This is the lower of two plates that hold the six arms of a multirotor. Datum: hub centre, with arms every 60° from +x.

- Each arm root is 40 mm wide and flat beneath from 90 to 124 mm out. Two 4 mm fitted bolts hold it, 108 mm out and 15 mm to each side.
- Spacers with M2.5 screws: 102 mm out, 23.3 mm to each side of every arm; also at 78 mm out, 15 mm to the anticlockwise side, on the arms at 0, 120 and 240°.
- Electronics taped on top: 54 × 39 mm at (0, 55), 30.5 × 41.3 at the centre, 39.5 × 27.6 at (0, −46).
- Grommets for 10 mm holes in 3 mm plate at (16.7, 94.5) and (−78.6, −55.1).
- A cable clamp with a 2.9 mm screw at (91.4, −62.6). The edge there is square to the 330° direction, 114.9 mm from the centre.
- Let air into the hub.
- Stay within 140 mm radius.
- Each arm bolt pushes 150 N in the plane of the plate.
- 1,000 a year, outdoors.

Electronics and cables lie on this plate, so I want a sheet that does not conduct. Phenolic laminate does that and is routed in one set-up. The grommets ask for 3 mm. At that thickness an arm bolt bears with 150 / (4 × 3) = 12.5 MPa, which the laminate carries easily.

The outline is a twelve-sided figure with corners at 120 mm out and 22 mm to each side of every arm. It supports 30 mm of each root, leaves 10 mm of material outside the bolt holes, and gives the cable clamp its straight edge. The corners are rounded to 8 mm.

The twelve arm-bolt holes are reamed to 4 mm, because play there would let the arms swing. The spacer holes are 2.9 mm and the clamp hole 3.4 mm, for clearance. Two 26 mm air holes, at 62 mm left and right, use the free space between the central unit and the arm roots.

CAD program (FreeCAD, mm):

```python
"""Bottom plate."""

import FreeCAD as App
import Part
from FreeCAD import Vector
from math import atan2, cos, degrees, hypot, radians, sin


def polar(r, angle):
    return r * cos(radians(angle)), r * sin(radians(angle))


ARM_PITCH = 60
SIDES = (1, -1)
CLEAR = {2.5: 2.9, 3: 3.4, 4: 4.5}  # clearance holes
HUB_Z = 396
HUB_R = 120
HUB_LOBE = 22
BOTTOM_T = 3
BRACE_D = 6
GUIDE_X, GUIDE_PLAY = 102, 0.3  # a brace stands on each side of every arm root and guides it in
CANOPY_BRACE = (78, 15)  # a spacer inboard of every second arm's root, to one side
HUB_VENTS, VENT_D = [polar(62, a) for a in (0, 180)], 26
LEAD_HOLES, LEAD_HOLE_D = [polar(96, a) for a in (80, 215)], 10
LEAD_ANGLE = 330
LEAD_ASIDE = -18
CLAMP_SCREW = (-4.5, 9.5)
ROOT_W = 40
ROOT_BOLT = (108, 15)
BOLT_D = 4


def prism(points, height, radius):
    """An upright prism on the XY plane with its corners rounded."""
    corners = [Vector(x, y, 0) for x, y in points]
    solid = Part.Face(Part.makePolygon(corners + corners[:1])).extrude(Vector(0, 0, height))
    upright = [e for e in solid.Edges if abs(e.CenterOfMass.z - height / 2) < 1e-3]
    return solid.makeFillet(radius, upright)


def drill(shape, places, d, reach=100):
    """Holes square to the XY plane, as far as reach to both sides."""
    return shape.cut([Part.makeCylinder(d / 2, 2 * reach, Vector(x, y, -reach)) for x, y in places])


def around(points):
    """The points repeated at every arm."""
    return [polar(hypot(x, y), degrees(atan2(y, x)) + ARM_PITCH * k) for k in range(6) for x, y in points]


ROOT_BOLTS = around([(ROOT_BOLT[0], -ROOT_BOLT[1]), ROOT_BOLT])
HUB_BRACES = around([(GUIDE_X, s * ((ROOT_W + BRACE_D) / 2 + GUIDE_PLAY)) for s in SIDES])
CANOPY_BRACES = around([CANOPY_BRACE])[::2]
PLATE_EDGE = polar(HUB_R, ARM_PITCH / 2)[0] + polar(HUB_LOBE, ARM_PITCH / 2)[1]
LEAD_CLAMP = (App.Placement(Vector(0, 0, 0), App.Rotation(Vector(0, 0, 1), LEAD_ANGLE))
              * App.Placement(Vector(PLATE_EDGE, LEAD_ASIDE, HUB_Z), App.Rotation()))

part = prism(around([(HUB_R, -HUB_LOBE), (HUB_R, HUB_LOBE)]), BOTTOM_T, radius=8)
part = drill(part, ROOT_BOLTS, BOLT_D)
part = drill(part, HUB_BRACES + CANOPY_BRACES, CLEAR[2.5])
part = drill(part, HUB_VENTS, VENT_D)
part = drill(part, LEAD_HOLES, LEAD_HOLE_D)
screw = LEAD_CLAMP.multVec(Vector(*CLAMP_SCREW, 0))
part = drill(part, [(screw.x, screw.y)], CLEAR[3])

result = part
Part.show(result)
```
